Four of these panels, 800 a year, close the sides of a mobile robot's lower body between its battery hatches and its wheels, in the upright planes 361 mm from the centreline. Measured forward from the robot's middle and up from the floor, the line of the hatch's edge slopes from 187 mm at height 172 to 241 mm at height 330.5, the welded battery bay ends at 304 mm with its floor at 172, the deck's underside is at 330.5, and the end panel's band begins at 508 mm and reaches down to 292. A 254 × 69 mm tyre steers through ±95° about an axis at 447 mm, 260 mm from the centreline, and rises 28 mm on its spring; the hatch's latch presses on the panel's inner face near 222 mm, at height 258, and the road throws up wet grit.

This panel has to join deck and bay, give the latch something to pull on, and stay out of the tyre's way. It is one flat piece of 1.5 mm S235, laser-cut, welded to both and powder-coated with the frame. It has no bends or holes, so the same blank, turned over, serves all four corners.

Its hatch edge runs from 189 to 243 mm, a steady 2 mm from the hatch. The latch therefore overlaps it by about 8 mm at height 258.

On the wheel side the edge leaves the bay at 305 mm and slopes to 365 mm at height 292. At any steering angle, and fully raised, the tyre stays about 40 mm away from that slope.

Above the wheel only a band 38.5 mm tall runs on to 507 mm. Its lower edge stays 10 mm above the tyre's highest point, 282 mm.

The model, in build123d:

```python
"""Side skirt."""

from build123d import *

SHEET = 1.5
BODY_L = 1186
BODY_CUT = 85
BELLY_Z, BAND_Z, DECK_Z = 172, 292, 332
UNDER_DECK = DECK_Z - SHEET
BAY_L, ARCH_TOP = 608, 365
HATCH_LOW = 189
HATCH_HIGH = 243

end = BODY_L / 2 - BODY_CUT - 1
with BuildPart() as skirt:
    with BuildSketch():
        Polygon((HATCH_LOW, BELLY_Z), (BAY_L / 2 + 1, BELLY_Z), (ARCH_TOP, BAND_Z), (end, BAND_Z), (end, UNDER_DECK), (HATCH_HIGH, UNDER_DECK), align=None)
    extrude(amount=SHEET / 2, both=True)

result = skirt.part
```
